Batteries of 60 kg each ride in a trailer's box. This bar clamps two neighbours from above, and four bars hold four batteries.

- Each battery is 240 mm wide; their middles are 284 mm apart.
- One upright M10 rod stands midway between them and pulls down with 3 kN, enough for shocks of 5 g.
- The bar presses each battery's middle through a rubber pad of 100 × 35 mm.
- Battery heights may differ by a few millimetres, and both must still be held.
- Terminals begin 68 mm to one side of the rod. There are 100 mm of free height above the batteries.
- One of the four bars also carries a fuse holder, 100 × 28 mm, with M4 screws 84 mm apart.

Need: 96 a year, all alike.

With a single rod in the middle the bar can rock, so it shares the 3 kN between batteries of unequal height. Each half then bends it with 1.5 kN × 142 mm = 213 N m.

A 40 × 40 × 5 angle in S235 has about 1,880 mm³ at the rod hole, which makes 113 MPa. An angle also bends sideways, which raises this to about 140 MPa, against a yield of 235. A flat bar of that thickness would be far too weak; the upright leg gives the depth. The level leg is just wide enough for the 35 mm pads.

At 400 mm, the bar covers both pads with 8 mm to spare at each end. The 11 mm rod hole lies 22 mm from the angle's corner, on the pads' centre line, so the bar doesn't roll. Two M4 threads for the fuse holder are tapped in every bar, which keeps one pattern for all four. They lie 25 mm from the corner, so the holder reaches from 11 to 39 mm and sits flat. On the pads' centre line its edge would come to 8 mm; a rolled angle's root radius of 6 mm, not drawn here, reaches out to 11 mm and would lift that edge by 0.8 mm. It is sawn, drilled and zinc plated.

CAD program (CadQuery, mm):

```python
"""Hold-down."""

import cadquery as cq

HOLD_DOWN = (40, 40, 5)
HOLD_DOWN_LENGTH = 400
HOLD_DOWN_LINE = 22
FUSE_ALONG = 135
FUSE_LINE = 25  # keeps the 28 wide fuse holder off the rolled angle's root radius, which ends 11 from the corner
FUSE_SCREWS = (-42, 42)


def angle_bar(section, length):
    """Angle along x with its corner on the axis."""
    w, h, wall = section
    legs = [(0, 0), (w, 0), (w, wall), (wall, wall), (wall, h), (0, h)]
    return cq.Workplane("YZ").polyline(legs).close().extrude(length)


def make_hold_down():
    wall = HOLD_DOWN[2]
    return (
        angle_bar(HOLD_DOWN, HOLD_DOWN_LENGTH)
        .copyWorkplane(cq.Workplane("XY", origin=(0, 0, wall)))
        .pushPoints([(HOLD_DOWN_LENGTH / 2, HOLD_DOWN_LINE)])
        .hole(11)
        # M4; a thread is drawn plain at its major diameter
        .pushPoints([(HOLD_DOWN_LENGTH / 2 + FUSE_ALONG + y, FUSE_LINE) for y in FUSE_SCREWS])
        .hole(4)
    )


result = make_hold_down()
```
